A steel-framed kitchen cabinet needs members that tie its front to its back: four at floor level and two under the worktop. Each fits between upright or lengthwise frame members whose facing sides are 746 mm apart and 25 mm wide, and it should lie flush with them. The worst load is 20 kg of stores resting on the middle of one floor-level member. The cabinet is rinsed and mopped round daily, and 1,800 pieces are needed a year.

The piece is a short beam, so a standard section cut to length is enough. I choose 25 mm square 304 tube with a 1.2 mm wall. It matches the 25 mm faces it meets and stands up to the mopping.

Taken as simply supported, 196 N at mid-span gives 196 × 746 / 4 = 36.6 N m. The section modulus is about 830 mm³, so the stress is 44 MPa against a yield of about 205 MPa. The sag is under 1 mm.

Both ends are sawn square at 746 mm, ready to weld. There are no holes or notches, so one piece serves all six places and can go in either way round.

The model, in CadQuery:

```python
"""Cross rail."""

import cadquery as cq

TUBE = 25
TUBE_WALL = 1.2
TUBE_R = 2
FRAME_FRONT = 52
FRAME_BACK = 848
CROSS_RAIL = FRAME_BACK - FRAME_FRONT - 2 * TUBE
length = CROSS_RAIL
height = TUBE

outer = cq.Workplane("YZ").box(TUBE, height, length).edges("|X").fillet(TUBE_R)
bore = (
    cq.Workplane("YZ")
    .box(TUBE - 2 * TUBE_WALL, height - 2 * TUBE_WALL, length)
    .edges("|X")
    .fillet(TUBE_R - TUBE_WALL)
)

result = outer.cut(bore)
```
